Two tubes on the back of a horn run side by side and must be held apart so that knocks don't work their joints loose. From the middle of the first tube, 13 mm outside, the middle of the second lies 21.7 mm away. The second is 14.8 mm outside there and slightly tapered. The tubes are about 13.6 degrees from parallel, and both curve gently. A knock can put 30 N sideways on either one. Their walls are only 0.5 mm, so the load must be spread. One is needed per horn, 1,000 a year.

The gap between the tubes is under 8 mm, so a short spool does the job: a 4 mm post with an 8 mm foot at each end. It is turned from C360 brass rod, and each foot is then milled to the curve and direction of its own tube. That takes care of the 13.6 degrees without bending anything.

With 30 N on the middle of one tube, the lever to the far end of the post is about 14 mm. That makes 420 N·mm, or about 67 MPa in the 4 mm post, which the brass carries.

The feet spread this over the thin tube walls. Each keeps 0.8 mm of metal between its saddle and the post, and the saddles are cut 0.1 mm larger in radius than the tubes to leave room for soft solder.

CAD program (FreeCAD, mm):

```python
"""Bend brace."""

from math import acos, tan
import FreeCAD as App
import Part
from FreeCAD import Vector

Z = Vector(0, 0, 1)
BORE, WALL = 12, 0.5
TUBE = BORE + 2 * WALL
HOOP = App.Placement(Vector(0, 0, -40), App.Rotation(Vector(1, 0, 0), -6))
JOINT, JOINT_WAY = Vector(129, 123, 0), Vector(2, -3, 0)
RISE = HOOP * App.Placement(JOINT, App.Rotation(JOINT_WAY, -2.5)) * App.Placement(JOINT * -1, App.Rotation())
F_SPAN = 60
FIRST_BRANCH = [(-30, -64, 0), (-84, -64, 0, 44), (-122, 29, 0, 0), (-75, 130, 0, 0), (38, 206, 0, 0),
                (*(JOINT - JOINT_WAY * 6), 0), tuple(JOINT)]
PLAIN, FIRST_SIZE = (TUBE, 0), (TUBE, 2)
REAR_X, REAR_Y, REAR_Z = 50, 78, -44
HOOP_JOINT, HOOP_JOINT_WAY = Vector(127, 93, REAR_Z), Vector(-7, 26, 0)
F_BEND = [tuple(HOOP_JOINT), (*(HOOP_JOINT + HOOP_JOINT_WAY), 50),
          (92, REAR_Y + F_SPAN, REAR_Z, 0), (REAR_X, REAR_Y + F_SPAN, REAR_Z)]
TUBES = {"first": (RISE, FIRST_BRANCH, FIRST_SIZE), "bend": (App.Placement(), F_BEND, PLAIN)}
BRACE_FOOT_T = 0.8
SADDLE_GAP = 0.1
BRACES = {"Bend": (4, 8, "bend", 0.55, "first", 0.919)}


def bends(rows):
    """Each bend of a centre line: where it starts and ends, and the way in."""
    points = [Vector(*row[:3]) for row in rows]
    at = points[0]
    for row, before, corner, after in zip(rows[1:], points, points[1:], points[2:]):
        way_in, way_out = (corner - before).normalize(), (after - corner).normalize()
        reach = row[3] * tan(acos(way_in.dot(way_out)) / 2) or (corner - at).Length
        at = corner + way_out * reach
        yield corner - way_in * reach, at, way_in


def course(rows):
    """A centre line of straights and arcs."""
    at, edges = Vector(*rows[0]), []
    for start, end, way in bends(rows):
        if (start - at).Length > 1e-4:
            edges.append(Part.LineSegment(at, start).toShape())
        chord = end - start
        middle = start + (way * chord.Length + chord) * (0.5 / (1 + way.dot(chord) / chord.Length))
        edges.append(Part.Arc(start, middle, end).toShape())
        at = end
    return [*edges, Part.LineSegment(at, Vector(*rows[-1])).toShape()]


def diameter(size, t):
    return size[0] + size[1] * t


def station(name, t, along=0):
    """A tube's middle, its way and its radius, so far along from a share of its length."""
    frame, rows, size = TUBES[name]
    edges = course(rows)
    length = sum(edge.Length for edge in edges)
    t += along / length
    left = t * length
    for edge in edges:
        if left <= edge.Length:
            break
        left -= edge.Length
    u = edge.getParameterByLength(left)
    return frame.multVec(edge.valueAt(u)), frame.Rotation.multVec(edge.tangentAt(u)), diameter(size, t) / 2


def brace_plane(name):
    """In the middle of the first tube, x along it, z toward the second."""
    (start, way, _), (end, _, _) = station(*BRACES[name][2:4]), station(*BRACES[name][4:])
    up = (end - start).normalize()
    x = way - up * way.dot(up)
    return App.Placement(start, App.Rotation(x, up.cross(x), up, "ZXY"))


def saddles(name, steps=range(-12, 13, 4)):
    """For each end of a brace, the sections of its tube: (plane with x away from the brace, radius)."""
    local = brace_plane(name).inverse()
    for end, up in ((BRACES[name][2:4], Z), (BRACES[name][4:], Z * -1)):
        sections = []
        for step in steps:
            at, way, r = station(*end, step)
            normal = local.Rotation.multVec(way)
            x = normal * up.dot(normal) - up
            plane = App.Placement(local.multVec(at), App.Rotation(x, normal.cross(x), normal, "ZXY"))
            sections.append((plane, r + SADDLE_GAP))
        yield sections


def section_wire(plane, r):
    wire = Part.Wire(Part.makeCircle(r))
    wire.Placement = plane
    return wire


def brace_parts(name):
    """The two tubes, the distance between their middles, and the heights of the post's ends."""
    ends = list(saddles(name))
    tubes = [Part.makeLoft([section_wire(plane, r) for plane, r in sections], True, False, False, 8)
             for sections in ends]
    length = ends[1][len(ends[1]) // 2][0].Base.z
    low, high = (Part.makeCylinder(BRACES[name][1] / 2, length).common(tube).optimalBoundingBox(True, True)
                 for tube in tubes)
    return tubes, length, round(low.ZMax + BRACE_FOOT_T, 1), round(high.ZMin - BRACE_FOOT_T, 1)


name = "Bend"

(post, foot), (tubes, length, low, high) = BRACES[name][:2], brace_parts(name)
spool = Part.makeCylinder(foot / 2, low).multiFuse([
    Part.makeCylinder(post / 2, high - low, Vector(0, 0, low)),
    Part.makeCylinder(foot / 2, length - high, Vector(0, 0, high)),
])

result = spool.cut(tubes[0]).cut(tubes[1])
Part.show(result)
```
